This shell closes a round floor-cleaning robot from above. Datum: floor under mid-axle; x right, y forward, z up; mm.

- Chassis posts for 2.9 screws end at z 70.5: (±84, 125), (±158, −30), (±100, −82), (±55, −145).
- Laser scanner: lugs at z 66, (±29, −15 ± 29); its 57 mm head passes upward at (0, −15). Its guard has four legs on z 77.7, radius 33.2.
- Keys, 13 across, at (±10, 46); their board at z 67.6, screws at (±23, 46).
- Bumper pins 7 long, 4 wide at (±130, 90.5) slide back 4 and swing 0.9°. Ahead of y −10, stay within radius 167.
- The nose stands on the chassis floor at z 26.8. It stays open for the camera (x ±31, up to z 67), the wall sensor on the right (y 10 to 41, up to z 60), and the bumper's posts and spring seats (x 42 to 79 on both sides, up to z 35).
- Bin, 270 wide, top z 60.6, enters from behind. The sprung hook of its latch, 16 wide at x 0, stands up to z 62.8 and dips under the rear wall.
- Snap-on panel ends at z 80; hooks at (±100, 104), (±155, −52), (±105, −122).
- Air leaves right rear, sound left rear.
- Lifting load 40 N; 20,000 a year.

Many openings, bosses and a curved wall in one piece point to injection-moulded ABS. Wall and deck are 2.7 mm thick with 0.6 degrees of draft. The deck lies at z 75 to 77.7, which leaves 2.3 mm above it for the panel.

The nose steps in to radius 165.5, clear of the pushed bumper. Each guide slot is 11 mm long, for the 7 mm pin and its 4 mm stroke. It has 0.4 mm of play outboard and 2 mm inboard, so that in a swing the far pin is the pivot and the near one runs free.

Screw cups reach down to the eight posts, where lifting puts 5 N on each screw. A collar, 76 mm across, rises round the scanner to z 85. The exhaust leaves through 42 open slots of 10.8 × 2.9 mm, about 1,200 mm² in all. Slides in the mould form both grilles and the bin's mouth.

The model, in build123d:

```python
"""Upper shell."""

from math import cos, radians, sin
from build123d import *

DRAFT = 0.6
SHUT_OFF = 4  # the lean of edges along which a mould's halves shut on each other
SKIN = 2.7
CORNER = 1.2  # inside radius where the walls that take knocks meet
PILOT, CLEAR, BOSS = 2.4, 3.2, 6.4  # for 2.9 thread-forming screws
SMALL_PILOT, SMALL_CLEAR, SMALL_BOSS = 1.75, 2.4, 5  # for 2.2 thread-forming screws
SIDES = (1, -1)  # right, left
RADIUS = 174.6
TOP = 80
SKIRT = 22.5  # lower edge of the side wall
SHOULDER_Y = -10  # where the side wall ends behind the bumper
NOSE_R = 165.5  # the body behind the bumper
PLATE_TOP = 26.8
DECK_Z, DECK_TOP = 75, 77.7
POST_TOP = 70.5
SHELL_POSTS = [(s * x, y) for x, y in ((84, 125), (158, -30)) for s in SIDES]
ROOF_POSTS = [(s * x, y) for x, y in ((100, -82), (55, -145)) for s in SIDES]
PANEL_HOOKS = [(100, 104), (155, -52), (105, -122)]
HOOK_Z = 68
SHELL_GATE = (25, -40)
GRILLE_Z, GRILLE_ROW, GRILLE_ROWS = 37, 4.4, 8
GRILLE_START, GRILLE_PITCH, GRILLE_STAGGER = -32.9, 4.07, 2.3  # degrees
SLOT_L, SLOT_H = 10.8, 2.9
BUMPER_TRAVEL = 4
GUIDE_PINS, GUIDE_L, GUIDE_W = [(s * 130, 90.5) for s in SIDES], 7, 4
GUIDE_PLAY, GUIDE_RELIEF = 0.4, 2  # outboard and inboard: under a knock from the side the far pin is the pivot and the near one runs free
BUMP_X = 76
PUSH_X = 48
PUSH_Z = 30.4
BAY = [(135.5, -110.3), (125.5, -101.8), (114.7, -62.3)]
BAY_TOP = 61.2
BOARD_T = 1.6
KEYS, KEY_X, KEY_D, KEY_BOARD_Z, KEY_SCREW_X = (0, 46), 10, 13, 66, 23
LIDAR = (0, -15)
TURRET_D = 76
LEG_R = 33.2
LIDAR_SEAT = 66
LIDAR_SCREWS = [(s * 29, LIDAR[1] + t * 29) for s in SIDES for t in SIDES]
CAMERA_Z = 60
SPEAKER, SPEAKER_Z = (166, 201), 48  # radius, bearing


def polar(radius, angle, centre=(0, 0)):
    return centre[0] + radius * cos(radians(angle)), centre[1] + radius * sin(radians(angle))


def rounded(shape, corners):
    """The sketch with the corners nearest to each (x, y, radius) rounded."""
    with BuildSketch() as sketch:
        add(shape)
        for x, y, radius in corners:
            fillet(sketch.vertices().sort_by_distance((x, y, 0))[0], radius)
    return sketch.sketch


def outline(*corners):
    """A polygon through (x, y) or (x, y, radius)."""
    with BuildSketch() as sketch:
        Polygon(*[c[:2] for c in corners], align=None)
    return rounded(sketch.sketch, [c for c in corners if len(c) > 2])


def rect(x0, x1, y0, y1, radius=0):
    with BuildSketch() as sketch, Locations(((x0 + x1) / 2, (y0 + y1) / 2)):
        if radius:
            RectangleRounded(abs(x1 - x0), abs(y1 - y0), radius)
        else:
            Rectangle(abs(x1 - x0), abs(y1 - y0))
    return sketch.sketch


def discs(points, diameter):
    with BuildSketch() as sketch, Locations(*points):
        Circle(diameter / 2)
    return sketch.sketch


def disc(diameter, centre=(0, 0)):
    return discs([centre], diameter)


def slot(length, width, centre=(0, 0), angle=0):
    with BuildSketch() as sketch, Locations(centre):
        SlotOverall(length, width, rotation=angle)
    return sketch.sketch


def paired(shape):
    """The sketch and its mirror image on the left."""
    return shape + shape.mirror(Plane.YZ)


def prism(shape, start, end, draft=DRAFT, on=Plane.XY):
    """The sketch extruded from one height over a plane to another; it narrows toward the end by the draft."""
    solids = []
    for face in shape.faces():
        solid = Solid.extrude(Pos(0, 0, start) * face, (0, 0, end - start))
        if draft:
            flanks = [f for f in solid.faces() if abs(f.normal_at().Z) < 0.5]
            solid = solid.draft(flanks, Plane((0, 0, start), z_dir=(0, 0, end - start)), draft)
        solids.append(on.location * solid)
    return Part(solids)


def pad(shape, start, end, draft=DRAFT, on=Plane.XY):
    add(prism(shape, start, end, draft, on))


def pocket(shape, start, end, draft=DRAFT, on=Plane.XY):
    add(prism(shape, start, end, draft, on), mode=Mode.SUBTRACT)


def blended(shape, start, end, radius):
    """A drafted room with a fillet between its wall and its roof."""
    with BuildPart() as room:
        pad(shape, start, end)
        fillet(room.faces().sort_by(Axis.Z)[-1].edges(), radius)
    return room.part


def holes(points, diameter, start, end, on=Plane.XY):
    pocket(discs(points, diameter), start, end, 0, on)


SIDE_VIEW = Plane.YZ  # sketches in (y, z), heights along x
FAR = 250
TURRET_LEGS = [polar(LEG_R, a, LIDAR) for a in range(0, 360, 90)]
KEY_PLACES = [(s * KEY_X, KEYS[1]) for s in SIDES]
KEY_SCREWS = [(s * KEY_SCREW_X, KEYS[1]) for s in SIDES]


def body_plan(nose, rear, shoulder=SHOULDER_Y):
    return disc(2 * nose) + (disc(2 * rear) & rect(-FAR, FAR, -FAR, shoulder))


def grille_slots():
    """(bearing, height, open) of each slot; the top row and the first of each long row are blind."""
    exhaust = [(GRILLE_START + GRILLE_STAGGER * (row % 2) + GRILLE_PITCH * k, GRILLE_Z + GRILLE_ROW * row, row < GRILLE_ROWS - 1 and (k > 0 or row % 2 == 1)) for row in range(GRILLE_ROWS) for k in range(7 - row % 2)]
    speaker = [(SPEAKER[1] + GRILLE_PITCH * (k - 0.5), SPEAKER_Z + GRILLE_ROW * (row - 1.5), True) for row in range(4) for k in range(2)]
    return exhaust, speaker


def facing(angle):
    """An upright plane through the middle of the robot that faces this bearing."""
    return Plane((0, 0, 0), x_dir=(*polar(1, angle + 90), 0), z_dir=(*polar(1, angle), 0))


def shell_room():
    return blended(body_plan(NOSE_R - SKIN, RADIUS - SKIN, SHOULDER_Y - SKIN), SKIRT, DECK_Z, CORNER)


def shell_notches():
    """The nose stands on the chassis, and has notches for the camera, the wall sensor and the bumper's posts."""
    nose = disc(2 * NOSE_R + 0.6)
    notches = [(rect(-34.5, 34.5, 140, FAR), CAMERA_Z + 9), (rect(150, FAR, 2.4, 49.6), 63), (paired(rect(PUSH_X - 7, BUMP_X + 7, 135, FAR)), PUSH_Z + 4.8)]
    return [prism(nose, PLATE_TOP, SKIRT, -SHUT_OFF), *[prism(plan & nose, height, SKIRT, -SHUT_OFF) for plan, height in notches]]


def bin_mouth():
    return prism(rect(-BAY[0][0], BAY[0][0], -FAR, -100), SKIRT, BAY_TOP)


with BuildPart() as shell:
    pad(body_plan(NOSE_R, RADIUS), SKIRT, TOP)
    pocket(disc(2 * RADIUS - 5), TOP, DECK_TOP, 0)
    add(shell_room(), mode=Mode.SUBTRACT)
    for opening in (*shell_notches(), bin_mouth()):
        add(opening, mode=Mode.SUBTRACT)
    pocket(outline((-RADIUS + 1, BAY_TOP), (-RADIUS + 4, BAY_TOP), (-RADIUS + 4, BAY_TOP + 1)), -10, 10, 0, SIDE_VIEW)  # leads the latch's hook under the wall
    # screw cups, turret collar, bosses and catches under the deck
    posts = SHELL_POSTS + ROOF_POSTS
    pad(discs(posts, 11), DECK_Z, POST_TOP)
    pocket(discs(posts, 7), DECK_TOP, POST_TOP + 2)
    holes(posts, CLEAR, POST_TOP, DECK_Z)
    pad(disc(TURRET_D, LIDAR) - disc(TURRET_D - 4, LIDAR) + disc(4.4, SHELL_GATE), DECK_TOP, TOP + 5)
    pad(discs(LIDAR_SCREWS, BOSS + 0.2), DECK_Z, LIDAR_SEAT)
    pocket(discs(LIDAR_SCREWS, PILOT), LIDAR_SEAT, DECK_Z)
    pad(discs(KEY_SCREWS, SMALL_BOSS + 0.2), DECK_Z, KEY_BOARD_Z + BOARD_T)
    pocket(discs(KEY_SCREWS, SMALL_PILOT), KEY_BOARD_Z + BOARD_T, DECK_Z + 0.5)
    pad(paired(Sketch() + [rect(x + 0.1, x + 1.9, y - 5, y + 5) for x, y in PANEL_HOOKS]), DECK_Z, HOOK_Z)
    openings = paired(Sketch() + [rect(x - 2.6, x + 0.1, y - 4.5, y + 4.5) for x, y in PANEL_HOOKS]) + disc(60, LIDAR) + discs(TURRET_LEGS, SMALL_CLEAR) + discs(KEY_PLACES, KEY_D + 0.6)
    x, y = GUIDE_PINS[0]
    guides = paired(rect(x - GUIDE_W / 2 - GUIDE_RELIEF, x + GUIDE_W / 2 + GUIDE_PLAY, y - BUMPER_TRAVEL - GUIDE_L / 2, y + GUIDE_L / 2, 1.5))
    pocket(openings + guides, DECK_Z, DECK_TOP, 0)
    # grilles
    cutters = []
    for slots, way in zip(grille_slots(), (0, 180)):
        for angle, z, through in slots:
            depth, across = polar(RADIUS - 0.3, angle - way)
            shape = slot(SLOT_L * cos(radians(angle - way)), SLOT_H, (across, z))
            cutter = prism(shape, depth + 4, depth - 7.5, DRAFT, facing(way))
            cutters.append(cutter if through else cutter - prism(disc(2 * RADIUS - 1.8), SKIRT, TOP))
    add(cutters, mode=Mode.SUBTRACT)

result = shell.part
```
